Design a suction cup for limp carton blanks, gripped from below. Three work side by side on one lifting head, so we need 1,500 a year.

The cup sits on a metal stem. From the stem's collar, a flat face 13 mm across, rises a neck 5.5 mm in diameter and 2.5 mm high. On it is a barb 7.5 mm across that tapers back to 5.5 mm at 4.7 mm above the collar. Air is drawn through a 3 mm hole in its tip. Dealers must be able to change the cup by hand, without tools.

At 60 kPa below atmosphere each cup must hold at least 7 N. Blanks may be bowed by a few millimetres and as hot as 120 °C. Keep within 28 mm across and 25 mm above the collar.

Heat settles the material: silicone stays soft at 120 °C, where nitrile hardens. It is compression moulded.

The lip is 19 mm across and opens to 17.8 mm. That is 249 mm² × 0.06 N/mm² = 14.9 N; since a soft lip folds in, I count on two thirds, 10 N, to be tested.

A single bellows fold, 22 mm across, lets the cup shorten and tilt to meet a bowed blank. Between fold and lip it draws in to a rounded waist, 12.6 mm across and about 1.5 mm thick. The walls on either side of it are about 0.85 mm, thin enough to fold. The whole cup is 17.5 mm high.

The neck is much thicker, 11.5 mm outside, because it has to grip. Its hole is 5.2 mm on the 5.5 mm stem, and a wider pocket above takes the barb, so the cup pulls on and off by hand. A split ring in the mould forms the waist, and the cured cup is stretched off its core.

The part in CadQuery (millimetres):

```python
"""Bellows cup."""

import cadquery as cq

BARB_NECK_D = 5.5
BARB_D = 7.5
BARB_NECK_L = 2.5
CUP_NECK_D, CUP_NECK_H, CUP_FOLD_D, CUP_FOLD_Z, CUP_RIM = 11.5, 4.5, 22, 9.8, 1.4
CUP_WAIST_D, CUP_WAIST_Z, CUP_LIP_D, CUP_H, CUP_LIP_T, CUP_WALL, CUP_STRETCH = 11.5, 14, 19, 17.5, 0.6, 1, 0.3


def turned(points, z_min, z_max):
    """Revolve a profile about Z, its corners between two heights rounded."""
    corners = cq.selectors.BoxSelector((-1, z_min, -1), (CUP_FOLD_D, z_max, 1))
    profile = cq.Sketch().polygon(points + points[:1]).vertices(corners).fillet(CUP_WALL * 0.8).reset()
    return cq.Workplane("XZ").placeSketch(profile).revolve(360, (0, 0, 0), (0, 1, 0))


def cup_form():
    """The cup's outside as a solid: neck, fold, waist and lip."""
    points = [(0, 0), (CUP_NECK_D / 2, 0), (CUP_NECK_D / 2, CUP_NECK_H), (CUP_FOLD_D / 2, CUP_FOLD_Z - CUP_RIM / 2),
              (CUP_FOLD_D / 2, CUP_FOLD_Z + CUP_RIM / 2), (CUP_WAIST_D / 2, CUP_WAIST_Z), (CUP_LIP_D / 2, CUP_H - CUP_LIP_T),
              (CUP_LIP_D / 2, CUP_H), (0, CUP_H)]
    return turned(points, CUP_NECK_H - 0.1, CUP_WAIST_Z + 0.1)


def cup_hollow():
    neck, head = (BARB_NECK_D - CUP_STRETCH) / 2, BARB_D / 2
    points = [(0, 0), (neck, 0), (neck, BARB_NECK_L), (head, BARB_NECK_L), (head, CUP_NECK_H), (CUP_FOLD_D / 2 - CUP_WALL / 2, CUP_FOLD_Z),
              (CUP_WAIST_D / 2 - 1.5 * CUP_WALL, CUP_WAIST_Z), (CUP_LIP_D / 2 - CUP_LIP_T, CUP_H), (0, CUP_H)]
    return turned(points, CUP_FOLD_Z - 0.1, CUP_WAIST_Z + 0.1)


result = cup_form().cut(cup_hollow())
```
